Between the three fingers of a wearable claw the hub is open, and a rubber band runs round it there. A cover closes each gap. It should keep the band in and set the hub off from the bare wood.

- Two hub plates, 2.5 mm thick, with middle planes 34 mm apart. They can be slotted 13.3 mm from the axis in front and 18.3 mm at the rear.
- The neighbouring fingers lie 60° to each side. Their brackets' outer faces are 7.3 mm from each finger's middle plane.
- Screw heads, 4.8 mm across and 2.1 mm high, stand on those faces 8.25 and 25.25 mm behind the front plate's middle, and 13.3 and 17 mm out from the axis, measured along the finger's middle plane.
- The band, 1 mm thick, crosses the gap 12.8 mm from the axis, 11.2 mm behind the front plate's middle.
- It carries no load beyond handling. No glue or screws.
- 9,000 a year, for classrooms.

The slots sit 5 mm further out at the rear, so the cover is a flat plate sloping by 8.4° over 34.4 mm. It is 2.5 mm MDF, laser-cut and then painted black to stand out from the bare wood.

A tenon at each end, 4 mm wide in front and 6 mm at the rear, is trapped between the two hub plates, so nothing else has to hold it. At mid-thickness both stop 0.1 mm short of the plates' outer faces. Because they enter at a slant, their slots have to be about 2.9 mm high.

The gap widens to the rear and so does the cover, from 12.4 to 16.6 mm. Behind its front end it narrows to about 9.2 mm, because at full width it would hit the front screw heads. Its underside passes about 0.4 mm above the band, which can't climb out.

The part in build123d (millimetres):

```python
"""Hub cover, drawn flat: X runs across the gap, and Y to the rear along the cover's slope from the front plate's middle."""

from math import cos, hypot, radians, sin, tan
from build123d import *

T = 2.5
LEAD = 0.4  # lead-in on tenons
HUB_FRONT_X, HUB_REAR_X = -41.5, -7.5  # front faces of the hub plates, from a datum elsewhere in the claw; only their distance counts here
COVER_FRONT_R, COVER_REAR_R, COVER_TENON = 13.3, 18.3, (4, 6)  # its middle plane in the two hub plates
COVER_RUN = HUB_REAR_X - HUB_FRONT_X
COVER_L = hypot(COVER_RUN, COVER_REAR_R - COVER_FRONT_R)
COVER = [(6.2, 1.5, 0.3), (6.2, 4.5), (4.6, 6), (4.8, 22), (8.3, 28.5), (8.3, COVER_L - 1.5, 0.5)]


def rounded(points, radius=0, closed=True):
    """Lines through the points with an arc at each corner; a point is (place, radius), or (place, None) for the common radius."""
    corners = []
    for k, (p, r) in enumerate(points):
        before, after = points[k - 1][0] - p, points[(k + 1) % len(points)][0] - p
        r, half = radius if r is None else r, radians(before.get_angle(after)) / 2
        if not r or half > radians(89) or not closed and k in (0, len(points) - 1):
            corners.append((p, None, p))
            continue
        run = min(r / tan(half), 0.48 * before.length, 0.48 * after.length)
        a, b = before.normalized(), after.normalized()
        corners.append((p + a * run, p + (a + b).normalized() * run * (1 - sin(half)) / cos(half), p + b * run))
    edges = []
    for k, (start, middle, end) in enumerate(corners):
        if middle is not None:
            edges.append(Edge.make_three_point_arc(start, middle, end))
        if closed or k < len(corners) - 1:
            edges.append(Edge.make_line(end, corners[(k + 1) % len(corners)][0]))
    return Wire(edges)


def both(half):
    """A half outline and its mirror image."""
    return [*half, *[(-p[0], *p[1:]) for p in half[::-1] if p[0]]]


class Outline(BaseSketchObject):
    """A polygon with rounded corners; a third number gives a corner its own radius."""

    def __init__(self, points, radius=0, mode=Mode.ADD):
        if sum(a[0] * b[1] - b[0] * a[1] for a, b in zip(points, [*points[1:], points[0]])) < 0:
            points = points[::-1]
        super().__init__(Face(rounded([(Vector(*p[:2]), p[2] if len(p) > 2 else None) for p in points], radius)), mode=mode)


class Tenon(Outline):
    """A rectangle with a lead-in at each corner."""

    def __init__(self, x0, x1, y0, y1):
        (x0, x1), (y0, y1) = sorted((x0, x1)), sorted((y0, y1))
        super().__init__([(x0 + LEAD, y0), (x1 - LEAD, y0), (x1, y0 + LEAD), (x1, y1 - LEAD), (x1 - LEAD, y1), (x0 + LEAD, y1), (x0, y1 - LEAD), (x0, y0 + LEAD)])


with BuildPart() as part:
    with BuildSketch():
        Outline(both(COVER), 1.5)
        Tenon(-COVER_TENON[0] / 2, COVER_TENON[0] / 2, -T / 2 + 0.1, 3)
        Tenon(-COVER_TENON[1] / 2, COVER_TENON[1] / 2, COVER_L - 3, COVER_L + T / 2 - 0.1)
    extrude(amount=T)

result = part.part
```
